Right wing of a 1,050 mm camera aeroplane, without its aileron. In mm from the nose at the boom's axis (x aft, y right, z up), it must:

- start at y = 37.2, take a 1.8 thick latch rib flush in its root, x 259 to 320, with a flange on top to y = 48, and end at y = 525
- with its aileron, give 0.06 m² and lift 8 N
- hold a 9 mm spar (x 280, z 6, y 39 to 196) and a 6 mm spar (x 292, y 130 to 470, z 5.9 rising to 18.7), joined by 1.5 mm ties at y = 135 and 191
- hold a 3 mm pin at x 344, z −1.5, to y = 72
- carry the aileron on its underside, hinged from (362, 202) to (351, 491), ±20°
- house a 20 × 16 × 8.3 servo and its plug ahead of a horn at y = 296
- lead wires from x = 304 at the root to a 24 × 8 lamp cover at the tip
- take closing panels 2 thick
- be light; 3,000 a year.

Lift goes into the spars, so the wing itself can be bead foam that gives the shape and holds them. The chord runs from 156 mm at the root to 113 mm near the tip, and the thickness from 17 to 13 mm. The underside is flat behind the nose, so spars, servo and wires all go in from below and one core of the mould forms their pockets. Trailing edges are 3 mm, the least that beads fill.

A solid wing would be heavy. Cells between ribs leave a 3.2 mm upper skin, and shallow recesses take the closing panels. Round-topped channels fit each spar with a 0.05 mm glue line, and 3 mm slots take the ties. Beads need 3 mm round these slots too. A plain upper surface would leave 2 mm above the outer spar's eye at y = 191, so it swells by 1.2 mm there, faired out over 14 to 19 mm. The cells on either side stop at least 3 mm from the slots; 1.5 mm nearer, they would leave only 2 mm.

The wing sits at 4° and rises by 3.2° beyond y = 200, which steadies it in roll. The hinge groove's fixed wall leans 15°; with an equal lean on the aileron, 30° is free for a 20° throw.

The lamp cover is centred at z = 16.5, where foam backs its rim all round but for the wire channel; at z = 13 it would hang 3 mm below the foam behind it. Its notch runs out through the top, since the foam over the middle of a closed one would be under 1 mm thick and thin to nothing, which beads can't fill. The lamp's designer is asked to set cover and board at that height, and to end the leads at z = 15.5, within the channel.

CAD program (FreeCAD, mm):

```python
"""Wing right."""

import FreeCAD as App
import Part
from FreeCAD import Vector
from math import acos, atan2, cos, hypot, pi, radians, sin, sqrt, tan

DRAFT, FOAM_DRAFT = 1, 2
BOND = 0.05  # glue line
CORNER_R = 3
SPAR_X = 280
SPAR_Z = 6
SPAR_D = 9
SPAR_END = 196
OUTER_SPAR_X = 292
OUTER_SPAR_Y = 130
OUTER_SPAR_D = 6
OUTER_SPAR_L = 340
TIE_Y = (135, 191)
TIE_PITCH = 12.1
TIE_EYES = (12, 9)
TIE_POCKET = 3
TIE_SWELL = (1.2, 15)  # height and reach of the dome that keeps 3 of foam over the outer spar's eye
OUTER_SPAR_UP, OUTER_SPAR_RISE = 10.7, 2.15  # over the underside at the break, and in degrees
ROD_D = 3  # locating pin
PIN_X = 344
PIN_Z = -1.5
PIN_Y = 15
PIN_L = 57
PLUG_X = 304
PLUG_Z = 4
GROOVE_W, GROOVE_DEPTH = 3.6, 6.5  # for leads
AFT_UPPER = [(1, 0), (0.9, 0.2), (0.8, 0.45), (0.65, 0.755), (0.5, 0.94)]  # share of the chord, and of the height over the trailing edge
UPPER = [(0.35, 1), (0.2, 0.92), (0.1, 0.77), (0.04, 0.6), (0.012, 0.46)]
LOWER = [(0, 0.3), (0.012, 0.17), (0.04, 0.08), (0.09, 0.025), (0.18, 0)]  # flat from here aft
TRAILING_EDGE = 3  # the least that beads fill
WING_Y, BREAK_Y, WING_TE_Z, INCIDENCE, DIHEDRAL = 37.2, 200, -9, 4, 3.2
WING = [(WING_Y, 234, 390, 17, 0), (BREAK_Y, 237, 389, 17, 0), (494, 268, 381, 13, 0)]
WING_TIP = [WING[-1], (504, 270, 382, 12.5, 0.7), (512, 273, 385, 11.5, 2), (519, 278, 388, 10, 3.7), (524, 286, 389, 8, 5.5)]
TIP_FENCE, TIP_FENCE_Y = [(330, 11), (342, 7), (355, 0), (390, 2), (390, 12), (350, 15)], (520, 525)
WING_SKIN, PANEL_T = 3.2, 2  # the wing is cored out from below between ribs, and closed by two panels
INNER_PANEL, OUTER_PANEL = [(249, 51), (374, 51), (374, 198), (251, 198)], [(251, 202), (355, 202), (344, 490), (279, 490)]
WING_CELLS = [[(252, 54), (270.5, 54), (270.5, 195), (254, 195)], [(288, 54), (339, 54), (339, 76), (371, 76), (371, 122), (288, 122)],
              [(300, 126), (371, 126), (371, 195), (300, 195)], [(254, 205), (285.5, 205), (285.5, 320), (265, 320)], [(266, 324), (285.5, 324), (285.5, 460), (279, 460)],
              [(298.5, 205), (352, 205), (349, 263), (298.5, 263)], [(298.5, 303), (348, 303), (345, 392), (298.5, 392)], [(298.5, 396), (345, 396), (341, 487), (298.5, 487)]]
WING_RIBS, RIB_T = [(314, 50, 200), (343, 50, 200), (323, 200, 492)], 3  # x, from, to
AILERON_HINGE, AILERON_HORN_Y = ((362, 202), (351, 491)), 296
LENS_X = 305
LENS_Y = 519.5
LENS_Z = 16.5
LENS = (24, 8, 5.5)
LATCH_X, LATCH_T, LATCH_FLANGE_Y = (259, 320), 1.8, 48
LATCH_SEAT = (13.8, 14, 10.5)
HINGE_GAP, HINGE_BEVEL, END_GAP = 1.5, 15, 1
HORN_HOLE = (1, -13)
SERVO_ARM, ROD_L, SERVO_DEPTH = 10, 41.3, 4.2  # the servos lie flush
SERVO_AT = (HORN_HOLE[0] - sqrt(ROD_L ** 2 - (HORN_HOLE[1] + SERVO_ARM - SERVO_DEPTH) ** 2), SERVO_DEPTH)
SERVO_L, SERVO_T, SERVO_H, SERVO_SHAFT_IN, SERVO_TOP, SERVO_LUG = 20, 8.3, 16, 4.5, 5, 3.5  # 4.3 g servo
SERVO_PLUG, PLUG_BAY, PLUG_AHEAD = (9, 5, 3.4), 5.6, 4  # each servo unplugs in a bay at its foot
WIRE_OFFSET = 2.3


def frame(origin, x_dir, z_dir):
    """A placement with its x and z axes along the given directions."""
    return App.Placement(origin, App.Rotation(x_dir, z_dir.cross(x_dir), z_dir, "ZXY"))


def line(a, b):
    return Part.LineSegment(a, b).toShape()


def rect(x0, x1, y0, y1):
    return [(x0, y0), (x1, y0), (x1, y1), (x0, y1)]


def outline_wire(outline, z, inset=0):
    """A counterclockwise outline at a height, with its sides moved in; a re-entrant corner becomes round."""
    corners = []
    for a, b, c in zip(outline[-1:] + outline[:-1], outline, outline[1:] + outline[:1]):
        corner = Vector(b[0], b[1], z)
        m = Vector(a[1] - b[1], b[0] - a[0], 0).normalize()
        n = Vector(b[1] - c[1], c[0] - b[0], 0).normalize()
        if inset > 0 and m.cross(n).z < -1e-6:
            corners.append([corner + m * inset, corner + (m + n).normalize() * inset, corner + n * inset])
        else:
            corners.append([corner + (m + n) * (inset / (1 + m.dot(n)))])
    edges = []
    for here, after in zip(corners, corners[1:] + corners[:1]):
        if len(here) == 3:
            edges.append(Part.Arc(*here).toShape())
        edges.append(line(here[-1], after[0]))
    return Part.Wire(edges)


def prism(outline, base, z0, z1, draft):
    """An outline drawn at the base height and raised from z0 to z1, narrowing upward by the draft."""
    slope = tan(radians(draft))
    return Part.makeLoft([outline_wire(outline, z, (z - base) * slope) for z in (z0, z1)], True, True)


def across(outline, y0, y1):
    """An outline in x and z, drawn across from y0 to y1."""
    points = [Vector(x, y0, z) for x, z in outline]
    return Part.Face(Part.makePolygon(points + points[:1])).extrude(Vector(0, y1 - y0, 0))


def block(x0, x1, y0, y1, z0, z1):
    return Part.makeBox(x1 - x0, y1 - y0, z1 - z0, Vector(x0, y0, z0))


def channel(plane, d, length, depth):
    """A round-bottomed groove for a spar that lies along the plane's normal; it opens toward the plane's -y."""
    flare = d / 2 + depth * tan(radians(FOAM_DRAFT))
    right, left = Vector(d / 2, 0, 0), Vector(-d / 2, 0, 0)
    arc = Part.Arc(right, Vector(0, d / 2, 0), left).toShape()
    sides = Part.makePolygon([left, Vector(-flare, -depth, 0), Vector(flare, -depth, 0), right])
    tool = Part.Face(Part.Wire([arc] + sides.Edges)).extrude(Vector(0, 0, length))
    return tool.transformed(plane.toMatrix())


def bow(ends, heights, rise, y0, y1):
    """All between an arc in x and z and the same arc further up; drawn across from y0 to y1."""
    stations = (ends[0], sum(ends) / 2, ends[1])
    low = [Vector(x, y0, z) for x, z in zip(stations, heights)]
    high = [p + Vector(0, 0, rise) for p in low]
    edges = [Part.Arc(*low).toShape(), line(low[2], high[2]), Part.Arc(*high).toShape(), line(high[0], low[0])]
    return Part.Face(Part.Wire(edges)).extrude(Vector(0, y1 - y0, 0))


def wing_base(x, y):
    """The height of the wing's flat underside."""
    return WING_TE_Z + (WING[0][2] - x) * tan(radians(INCIDENCE)) + max(abs(y) - BREAK_Y, 0) * tan(radians(DIHEDRAL))


def hinge_plane(origin, along, inward):
    """A control surface's plane at its horn: x (u) runs aft from the hinge line, y (v) along it and z (w) into the foam."""
    return frame(origin, along.cross(inward), inward)


def aileron_plane():
    a, b = (Vector(x, y, wing_base(x, y)) for x, y in AILERON_HINGE)
    inward = Vector(tan(radians(INCIDENCE)), -tan(radians(DIHEDRAL)), 1)
    return hinge_plane(a + (b - a) * ((AILERON_HORN_Y - a.y) / (b.y - a.y)), b - a, inward)


AILERON_SPAN = [(y - AILERON_HORN_Y) / aileron_plane().Rotation.multVec(Vector(0, 1, 0)).y for _, y in AILERON_HINGE]


def behind_hinge(plane, span, gap):
    """All that lies behind a hinge groove's wall. A negative gap gives the fixed wall, and a positive one the moving wall."""
    lean = tan(radians(HINGE_BEVEL)) * (1 if gap > 0 else -1)
    tool = across([(gap - 2 * lean, -2), (60, -2), (60, 20), (gap + 20 * lean, 20)], span[1], span[0])
    return tool.transformed(plane.toMatrix())


def servo_pocket(plane, shaft, bay=0):
    """The servo lies flat, with its arm 2.3 inboard of the horn to suit the bend in the pushrod."""
    u, floor = shaft[0] - SERVO_SHAFT_IN, shaft[1] + SERVO_T / 2
    pocket = []
    for u0, u1, v0, v1 in ((u, u + SERVO_L, -SERVO_TOP - SERVO_H - bay, -SERVO_TOP),
                           (u - SERVO_LUG - 0.3, u + SERVO_L + SERVO_LUG + 0.3, -SERVO_TOP - 4.5, -SERVO_TOP - 1.5),
                           (shaft[0] - 7, shaft[0] + 7, -SERVO_TOP - 1.5, 3.5)):
        tool = prism(rect(u0, u1, v0 - WIRE_OFFSET, v1 - WIRE_OFFSET), floor, -3, floor, FOAM_DRAFT)
        pocket.append(tool.transformed(plane.toMatrix()))
    return pocket


def plug_point(along, up):
    """A point of the plug that lies in a servo's bay, from the middle of its length."""
    return Vector(SERVO_AT[0] - SERVO_SHAFT_IN + SERVO_L - PLUG_AHEAD - SERVO_PLUG[0] / 2 + along,
                  -(WIRE_OFFSET + SERVO_TOP + SERVO_H + PLUG_BAY / 2),
                  SERVO_AT[1] + SERVO_T / 2 - up)


def aerofoil(base, y, lead, trail, thick, droop):
    def point(u, h):
        x = lead + u * (trail - lead)
        return Vector(x, y, base(x, y) + h - droop * (1 - u))

    points = [point(u, TRAILING_EDGE + h * (thick - TRAILING_EDGE)) for u, h in AFT_UPPER]
    points += [point(u, h * thick) for u, h in UPPER + LOWER]
    shares, run = AFT_UPPER + UPPER + LOWER, [0.0]
    for a, b in zip(shares, shares[1:]):
        run.append(run[-1] + hypot(a[0] - b[0], (a[1] - b[1]) / 9))
    spline = Part.BSplineCurve()
    spline.interpolate(Points=points, Parameters=run)
    return Part.Wire([spline.toShape(), line(points[-1], point(1, 0)), line(point(1, 0), points[0])])


def wing_skin():
    return Part.makeLoft([aerofoil(wing_base, *row) for row in WING], True, True)


def outer_spar_plane():
    slope = tan(radians(OUTER_SPAR_RISE))
    z = wing_base(OUTER_SPAR_X, BREAK_Y) + (OUTER_SPAR_Y - BREAK_Y) * slope + OUTER_SPAR_UP
    return frame(Vector(OUTER_SPAR_X, OUTER_SPAR_Y, z), Vector(-1, 0, 0), Vector(0, 1, slope))


def tie_pocket(y):
    """Open toward the wing's underside."""
    big, small = (eye / 2 + 0.2 for eye in TIE_EYES)
    rise = outer_spar_plane().Base.z + (y - OUTER_SPAR_Y) * tan(radians(OUTER_SPAR_RISE)) - SPAR_Z
    tilt = atan2(rise, OUTER_SPAR_X - SPAR_X)
    top = tilt + acos((big - small) / TIE_PITCH)  # where the straight upper side touches both eyes

    def rim(centre, radius, angle):
        return centre + Vector(cos(angle), 0, sin(angle)) * radius

    y0 = y - TIE_POCKET / 2
    near = Vector(SPAR_X, y0, SPAR_Z)
    far = rim(near, TIE_PITCH, tilt)
    outer = [rim(far, small, a) for a in (0, top / 2, top)]
    inner = [rim(near, big, a) for a in (top, (top + pi) / 2, pi)]
    mouth = Part.makePolygon([inner[2], Vector(SPAR_X - big - 0.3, y0, -12), Vector(far.x + small + 0.3, y0, -12), outer[0]])
    edges = [Part.Arc(*outer).toShape(), line(outer[2], inner[0]), Part.Arc(*inner).toShape()] + mouth.Edges
    return Part.Face(Part.Wire(edges)).extrude(Vector(0, TIE_POCKET, 0))


def spanwise(x, y, z):
    """A plane whose normal points to the right wing tip, with y up."""
    return frame(Vector(x, y, z), Vector(-1, 0, 0), Vector(0, 1, 0))


def panel_plane(outline):
    """The underside of the wing where a panel lies; its x and y are near those of the datum."""
    slope = tan(radians(DIHEDRAL)) if outline[0][1] > BREAK_Y else 0
    inward = Vector(tan(radians(INCIDENCE)), -slope, 1)
    return frame(Vector(0, 0, wing_base(0, 0) - slope * BREAK_Y), Vector(1, 0, -inward.x), inward)


def panel_recess(outline, grow):
    """Room for a panel with rounded corners, open below."""
    plane = panel_plane(outline)
    corners = [plane.inverse().multVec(Vector(x, y, wing_base(x, y))) for x, y in outline]
    face = Part.Face(outline_wire([(p.x, p.y) for p in corners], PANEL_T, -grow))
    tool = face.extrude(Vector(0, 0, -PANEL_T - 2))
    tool = tool.makeFillet(CORNER_R + grow, [e for e in tool.Edges if e.BoundBox.ZLength > 1])
    return tool.transformed(plane.toMatrix())


def tie_swell():
    """A low dome on the upper surface, over the outer spar's eye in the outboard tie; its foot is buried in the foam."""
    high, reach = TIE_SWELL
    up = panel_plane(INNER_PANEL).Rotation.multVec(Vector(0, 0, 1))
    radius = (reach ** 2 + high ** 2) / (2 * high)
    crown = Vector(OUTER_SPAR_X, TIE_Y[1], wing_base(OUTER_SPAR_X, TIE_Y[1]) + WING[0][3] + high)
    return Part.makeSphere(radius, crown - up * radius, up, 70, 90, 360)


def wing_rooms():
    """Channels and pockets in the right wing's underside."""
    plane, rise = aileron_plane(), GROOVE_DEPTH - GROOVE_W / 2
    knee, crest = (Vector(PLUG_X, y, wing_base(PLUG_X, y) + rise) for y in (BREAK_Y, WING[-1][0]))
    tip = Vector(PLUG_X, LENS_Y + 1, LENS_Z - 2)  # low in the lamp cover, to leave foam above the channel
    lead = plane.multVec(plug_point(-SERVO_PLUG[0], 2.6))
    core = wing_skin().translated(Vector(0, 0, -WING_SKIN))
    ribs = [prism(rect(x - RIB_T / 2, x + RIB_T / 2, y0, y1), -12, -12, 33, -DRAFT / 2) for x, y0, y1 in WING_RIBS]
    rooms = []
    for cell in WING_CELLS:
        room = core.common(prism(cell, -12, -10, 33, DRAFT))
        for rib in ribs:
            room = room.cut(rib)
        rooms.append(room)
    for outline in (INNER_PANEL, OUTER_PANEL):
        rooms.append(panel_recess(outline, 0.2))
    rooms.append(channel(spanwise(SPAR_X, WING_Y - 1, SPAR_Z), SPAR_D + 2 * BOND, SPAR_END - WING_Y + 1.5, 12))
    spar_start = outer_spar_plane() * App.Placement(Vector(0, 0, -0.5), App.Rotation())
    rooms.append(channel(spar_start, OUTER_SPAR_D + 2 * BOND, OUTER_SPAR_L + 1, 13))
    rooms += [tie_pocket(y) for y in TIE_Y]
    rooms.append(channel(spanwise(PIN_X, WING_Y - 1, PIN_Z), ROD_D + 2 * BOND, PIN_Y + PIN_L - WING_Y + 1.3, 8))
    rooms.append(channel(spanwise(PLUG_X, WING_Y + 5, knee.z), GROOVE_W, BREAK_Y - WING_Y - 4.5, 9))
    rooms.append(channel(frame(knee, Vector(-1, 0, 0), crest - knee), GROOVE_W + 0.2, (crest - knee).Length + 1, 11))
    rooms.append(channel(frame(crest, Vector(-1, 0, 0), tip - crest), GROOVE_W + 0.4, (tip - crest).Length + 1, 11))
    rooms.append(channel(frame(lead, Vector(0, -1, 0), Vector(-1, 0, 0)), GROOVE_W + 0.6, lead.x - PLUG_X, 9))
    rooms.append(block(PLUG_X - 6, PLUG_X + 6, WING_Y - 1, WING_Y + 14, -12, PLUG_Z + 2.5))
    rooms += servo_pocket(plane, SERVO_AT, PLUG_BAY)
    return rooms


def make_wing_right():
    span = (AILERON_SPAN[0] - END_GAP, AILERON_SPAN[1] + END_GAP)
    ends = (LATCH_X[0] - 0.1, LATCH_X[1] + 0.1)
    notch = block(LENS_X - LENS[0] / 2 - 0.1, LENS_X + LENS[0] / 2 + 0.1, LENS_Y, LENS_Y + 10, -10, 30)  # open above and below
    wing = wing_skin()
    wing = wing.fuse(Part.makeLoft([aerofoil(wing_base, *row) for row in WING_TIP], True, False, False, 8))
    wing = wing.fuse(across(TIP_FENCE, *TIP_FENCE_Y))
    wing = wing.fuse(tie_swell())
    tools = [behind_hinge(aileron_plane(), span, -HINGE_GAP / 2)]
    tools += wing_rooms()
    tools.append(block(*ends, WING_Y - 1, WING_Y + LATCH_T, -20, 30))
    tools.append(bow(ends, LATCH_SEAT, 10, WING_Y, LATCH_FLANGE_Y + 0.1))
    tools.append(notch)
    for tool in tools:
        wing = wing.cut(tool)
    return wing.removeSplitter()


result = make_wing_right()
Part.show(result)
```
